The horn turns a servo's output into a pushrod's stroke. It sits on a 25-tooth V spline, 5.9 mm over the crests and 5.3 mm at the roots. Datum: the spline's foot, on the axis. The shaft ends at z = 2.9 and is tapped M3, 6.2 mm deep, for an M3 x 6 screw with a 5.6 mm head. The servo's case comes up to z = -0.3.

It carries 1.27 N m for seconds, through a pushrod on the outermost hole, square to the arm. The shaft's bearings allow a rod force of 80 N at most. Linkage holes are 1.4 mm, and link-ball nuts need 3 mm between arm and case. The user must be able to set an arm within 1.5° of any angle, and the horn should stay on while the screw is out. It works outdoors, in splashes. Make 5,000 a year.

A rod force under 80 N at 1.27 N m needs a lever of at least 15.9 mm. I put the outermost hole at 16.7 mm, which gives 76 N, and three more inward at 3 mm pitch. Those three are for lighter loads: at 1.27 N m their rods would pull with 93, 119 and 165 N, so the bearings limit them to 1.09, 0.85 and 0.61 N m, and the horn's instructions must say so.

Setting the angle decides the number of arms. Six arms on 25 teeth give 150 positions, 2.4° apart, so the error is 1.2° at most; four arms would leave 1.8°.

It is moulded in PA6-GF30, which forms the splined socket directly. The socket is 0.02 mm smaller than the spline, so it grips without the screw. A 0.9 mm floor rests on the shaft's end, and the screw clamps it with about 5 mm of thread engaged.

The arms are 2.3 mm thick and start at z = 3.2, which leaves 3.5 mm above the case. They widen toward the hub, where 76 N bends them to about 33 MPa.

The part in CadQuery (millimetres):

```python
"""Horn."""

from math import acos, atan2, cos, hypot, pi, radians, sin, tan
import cadquery as cq

DRAFT = 0.6  # degrees; the arms and the hub have twice this
ROOT_R = 0.4  # in the inside corners of mouldings
SPLINE_L = 2.9
SPLINE_TEETH, SPLINE_D, SPLINE_ROOT_D, SPLINE_LAND = 25, 5.9, 5.3, 0.1  # standard 25-tooth servo spline, a straight-flanked serration
HORN_ANGLE, ARMS, ARM_T, ARM_TOP, ARM_TIP_AT, ARM_TIP_R, CROTCH_AT, CROTCH_R, ARM_EDGE_R = 26, 6, 2.3, 5.5, 17, 2.8, 7.8, 0.5, 0.25
HORN_HOLES, HORN_HOLE_AT, HORN_HOLE_PITCH, HORN_HOLE_D = 4, 7.7, 3, 1.4
HORN_RING_D, HORN_RING_H, HORN_RECESS_D, HORN_HUB_D = 11, 0.5, 6, 8.8
HORN_FLOOR = 0.9
HORN_SCREW_HOLE_D = 3.2
HORN_GRIP = 0.02  # the socket is so much smaller than the spline, so the horn stays on without its screw


def polar(radius, angle):
    """The point at a radius and an angle in radians."""
    return radius * cos(angle), radius * sin(angle)


def spline_outline(grip=0):
    """The standard 25-tooth servo spline, with one tooth on +X; grip comes off its diameters."""
    tip, root, pitch = (SPLINE_D - grip) / 2, (SPLINE_ROOT_D - grip) / 2, 2 * pi / SPLINE_TEETH
    crest, foot = SPLINE_LAND / SPLINE_D, pitch / 2 - SPLINE_LAND / SPLINE_ROOT_D
    tooth = ((root, -foot), (tip, -crest), (tip, crest), (root, foot))
    points = [polar(radius, k * pitch + angle) for k in range(SPLINE_TEETH) for radius, angle in tooth]
    return cq.Workplane("XY").polyline(points).close()


def horn_arms():
    """The six-armed plate with its ring and linkage holes."""
    crotch = polar(CROTCH_AT, pi / ARMS)
    tangent = atan2(crotch[1], crotch[0] - ARM_TIP_AT) - acos(ARM_TIP_R / hypot(crotch[0] - ARM_TIP_AT, crotch[1]))
    touch = (ARM_TIP_AT + ARM_TIP_R * cos(tangent), ARM_TIP_R * sin(tangent))

    # The rounded crotch starts at "near" on the arm's flank
    flank = atan2(touch[1] - crotch[1], touch[0] - crotch[0])
    half = pi / ARMS - flank
    setback = CROTCH_R / tan(half)
    near = (crotch[0] + setback * cos(flank), crotch[1] + setback * sin(flank))
    crotch_mid = CROTCH_AT + CROTCH_R / sin(half) - CROTCH_R
    touch_r, touch_a = hypot(*touch), atan2(touch[1], touch[0])
    near_r, near_a = hypot(*near), atan2(near[1], near[0])

    star = cq.Workplane("XY", origin=(0, 0, ARM_TOP - ARM_T)).moveTo(*polar(near_r, -near_a))
    for k in range(ARMS):
        a = 2 * pi * k / ARMS
        star = (
            star.lineTo(*polar(touch_r, a - touch_a))
            .threePointArc(polar(ARM_TIP_AT + ARM_TIP_R, a), polar(touch_r, a + touch_a))
            .lineTo(*polar(near_r, a + near_a))
            .threePointArc(polar(crotch_mid, a + pi / ARMS), polar(near_r, a + 2 * pi / ARMS - near_a))
        )
    plate = star.close().extrude(ARM_T, taper=2 * DRAFT)
    plate = plate.faces(">Z").edges().fillet(ARM_EDGE_R)

    ring = cq.Workplane("XY", origin=(0, 0, ARM_TOP)).circle(HORN_RING_D / 2).extrude(HORN_RING_H)
    plate = plate.union(ring).faces(">Z").edges().fillet(ARM_EDGE_R)

    for k in range(HORN_HOLES):
        plate = plate.cut(
            cq.Workplane("XY")
            .polarArray(HORN_HOLE_AT + k * HORN_HOLE_PITCH, 0, 360, ARMS)
            .circle(HORN_HOLE_D / 2)
            .extrude(ARM_TOP)
        )
    return plate


hub_h = ARM_TOP - ARM_T
hub = cq.Workplane(obj=cq.Solid.makeCone(HORN_HUB_D / 2 - hub_h * tan(radians(2 * DRAFT)), HORN_HUB_D / 2, hub_h))
horn = (
    horn_arms()
    .union(hub)
    .edges("%CIRCLE")
    .filter(lambda e: abs(e.radius() - HORN_HUB_D / 2) < 0.01)
    .fillet(ROOT_R)
)

# Socket for the standard 25-tooth spline, with a lead-in
socket = spline_outline(HORN_GRIP).extrude(SPLINE_L).rotate((0, 0, 0), (0, 0, 1), -HORN_ANGLE)
lead_in = cq.Workplane(obj=cq.Solid.makeCone(SPLINE_D / 2 + 0.1, SPLINE_ROOT_D / 2 - 0.1, 0.4))
screw_hole = cq.Workplane("XY").circle(HORN_SCREW_HOLE_D / 2).extrude(ARM_TOP)
recess = cq.Workplane("XY", origin=(0, 0, SPLINE_L + HORN_FLOOR)).circle(HORN_RECESS_D / 2).extrude(ARM_TOP)

result = horn.cut(socket).cut(lead_in).cut(screw_hole).cut(recess)
```
